A valve reports its end positions by two small roller-lever switches, each on its own holder inside a closed box on the air side. The holder is wanted. Datum: the switch's middle plane, the pad it stands over, and the switch's centre along the stroke.

- Switch: 6.4 mm thick, two holes for M2 screws, 9.5 mm apart along the stroke and 11.2 mm above the pad. The screws enter from the far side.
- Pad: flat aluminium, two M3 threads 6 mm apart along the stroke, their middle at −5 mm, 15 mm to one side of the plane.
- One switch must trip within the last 0.3 mm of travel, so its place along the stroke needs 1 mm of setting each way.
- The next holder sits 25.5 mm further along the stroke. The box's wall is 23 mm from the plane.
- Lever forces are a few newtons.
- 1,200 a year.

The switch stands upright and its threads lie flat, so an angle joins them with one bend. It is cut and folded from 2.5 mm 5052-H32 sheet, which takes an inside radius of one thickness without cracking.

The upright lies against the switch's side, 3.2 mm from the middle plane, and rises to 13.7 mm. Its two M2 holes sit at 11.2 mm. The sheet gives each screw 2.5 mm of thread, more than its own diameter, so no nuts are needed behind.

The foot reaches out to 20 mm, inside the box's wall. One slot, 3.4 mm wide, takes both M3 screws and is long enough for 1 mm of movement either way. It runs along the stroke, so setting the trip point doesn't change the switch's height. At 21.5 mm long, the holder leaves 4 mm to the next one.

CAD program (build123d, mm):

```python
"""Switch plate. An angle that holds the switch with its tags in the middle of the box. On its slot, the closed switch is set
to trip in the last 0.3 mm of the stroke."""

from math import cos, radians, sin
from build123d import *

BOX_SEAT = 22.5
PAD_H = 5
STRIKER_D = 4
STRIKER_L = 21
STRIKER_FOOT = 5
THIN = 2.5
SWITCH_T = 6.4
SWITCH_HOLES = 9.5
ROLLER_AT = (8, 11.1)
ROLLER_D = 4.8
TRIP_SLOPE = 35
BRACKET_ENDS, BRACKET_W, BRACKET_SCREWS, BRACKET_ROW, BRACKET_SLOT, ADJUST = (-13.5, 8), 20, (-8, -2), 15, 3.4, 1


def polar(length, angle):
    return Vector(length * cos(radians(angle)), length * sin(radians(angle)))


CUT = Mode.SUBTRACT
TRIP = polar((STRIKER_D + ROLLER_D) / 2, 90 + TRIP_SLOPE)  # from the centre of the round tip of the striker, the moving pin that presses the roller, to the roller's centre, with the valve closed
SWITCH_H = STRIKER_FOOT + STRIKER_L - STRIKER_D / 2 + TRIP.Y + ROLLER_AT[1] - BOX_SEAT - PAD_H

near, top = SWITCH_T / 2, SWITCH_H + THIN
with BuildPart() as p:
    with BuildSketch(Plane.YZ.offset(BRACKET_ENDS[0])) as s:
        Polygon((near, 0), (BRACKET_W, 0), (BRACKET_W, THIN), (near + THIN, THIN), (near + THIN, top), (near, top), align=None)
        for corner, radius in ((near, 0), 2 * THIN), ((near + THIN, THIN), THIN):
            fillet(s.vertices().sort_by_distance(corner)[0], radius)
    extrude(amount=BRACKET_ENDS[1] - BRACKET_ENDS[0])
    with BuildSketch(), Locations((sum(BRACKET_SCREWS) / 2, BRACKET_ROW)):
        SlotCenterToCenter(BRACKET_SCREWS[1] - BRACKET_SCREWS[0] + 2 * ADJUST, BRACKET_SLOT)
    extrude(amount=THIN, mode=CUT)
    with Locations(Plane.XZ), Locations((0, SWITCH_H)), GridLocations(SWITCH_HOLES, 0, 2, 1):
        Hole(2 / 2)

result = p.part
```
